A drone's battery hatch needs a lid that one hand can open. Datum: hatch axis, z = 0 on the hull's flange, nose toward +y.

An aluminium ring, 295.2 mm across and 3 mm thick with a bevelled upper edge, is bonded inside the lid with its underside at z = 2.6; it squeezes the gasket. At the nose sits a 30 mm wide hinge with its pin at y = 154.2, z = 1.3. At the tail a latch keeper, 22 x 9 mm, needs a flat seat centred at y = -141.4, z = 10.5, facing outward 44 degrees from vertical, with two M2.5 screws 14 mm apart. The latch pulls with 85 N.

Below the lid, the battery's corners reach z = 10 at radius 125 and its leads z = 26 at radius 95. The hull is about 304 mm across at the flange, and the lid shouldn't overhang it. Rain, sun, knocks. 300 a year, and keep it light.

A lid this wide must be stiff without weight, so I make it a spherical cap: 1 mm polycarbonate, drawn hot over a domed tool. Polycarbonate takes knocks without cracking, and one simple tool suits 300 a year. Bare, it would turn brittle in the sun, so the outside gets a white paint made for polycarbonate.

The cap has a radius of 204 mm and rises 67 mm. That leaves about 14 mm over the battery's corners and more over the leads. The router trims the rim to 301.6 mm, inside the hull's edge, and cuts a notch 34 mm wide at the nose, so that the 30 mm hinge passes with 2 mm on each side.

A keeper would rock on a sphere. The tool therefore forms a land 0.4 mm deep at the tail, which gives a flat about 25 mm across under the 22 mm keeper. Its two holes are 3.2 mm, wide enough for the points of the countersunk heads under the keeper's thin plate. The bonded ring carries the gasket's load, so the cap needs no ribs.

The model, in build123d:

```python
"""Canopy. z = 0 lies 50 mm below the hull's flange."""

import math
from build123d import *

BODY_WALL = 0.8  # here only the height of the block that cuts the land
LAND_DEPTH, LAND_SIZE = 0.4, 40  # the flat land under the keeper: its depth, and the side of the block that cuts it
DOME_Z, SEAM_R, SEAM_Z, RIM_R = 118, 151.5, 50.6, 150.8
CANOPY_WALL, KEEPER_WALL = 1, 1.1
DOME_R = (SEAM_R**2 + (DOME_Z - SEAM_Z) ** 2) / (2 * (DOME_Z - SEAM_Z))
CONE_ROOM = 3.2  # room for the point of a countersunk head under a thin leaf
NOTCH_W, NOTCH_Y, NOTCH_R = 34, 147, 2  # the hinge's way through the skirt
KEEPER_TILT = 44
KEEPER_SCREW_X = 7
UP = (Align.CENTER, Align.CENTER, Align.MIN)
KEEPER_PLACE = Pos(0, 0, DOME_Z - DOME_R) * Rot(KEEPER_TILT, 0, 0) * Pos(0, 0, DOME_R - LAND_DEPTH)


def drills(holes):
    return [place * Cylinder(d / 2, 6, mode=Mode.PRIVATE) for place, d in holes]


def canopy_skin(wall=0.0, edge=SEAM_Z):
    """The solid dome down to the height edge, wall inside the outer skin."""
    radius = DOME_R - wall
    rim = (math.sqrt(radius**2 - (edge - DOME_Z + DOME_R) ** 2), edge)
    with BuildPart() as skin:
        with BuildSketch(Plane.XZ):
            with BuildLine():
                RadiusArc((0, DOME_Z - wall), rim, radius)
                Polyline(rim, (0, edge), (0, DOME_Z - wall))
            make_face()
        revolve(axis=Axis.Z)
        with Locations(KEEPER_PLACE * Pos(0, 0, -KEEPER_WALL if wall else 0)):
            Box(LAND_SIZE, LAND_SIZE, BODY_WALL, align=UP, mode=Mode.SUBTRACT)
    return skin.part


def canopy_holes():
    return [(KEEPER_PLACE * Pos(x, 0), CONE_ROOM) for x in (-KEEPER_SCREW_X, KEEPER_SCREW_X)]


def canopy_rim():
    """The trimmed outline, with the notch for the hinge."""
    with BuildSketch() as rim:
        Circle(RIM_R)
        with Locations((0, NOTCH_Y + NOTCH_W / 2)):
            RectangleRounded(NOTCH_W, NOTCH_W, NOTCH_R, mode=Mode.SUBTRACT)
    return rim.sketch


outer, room, rim, holes = canopy_skin(), canopy_skin(CANOPY_WALL, SEAM_Z - 1), canopy_rim(), drills(canopy_holes())
with BuildPart() as canopy:
    add(outer)
    add(room, mode=Mode.SUBTRACT)
    extrude(rim, amount=DOME_Z + 1, mode=Mode.INTERSECT)
    add(holes, mode=Mode.SUBTRACT)

result = canopy.part
```
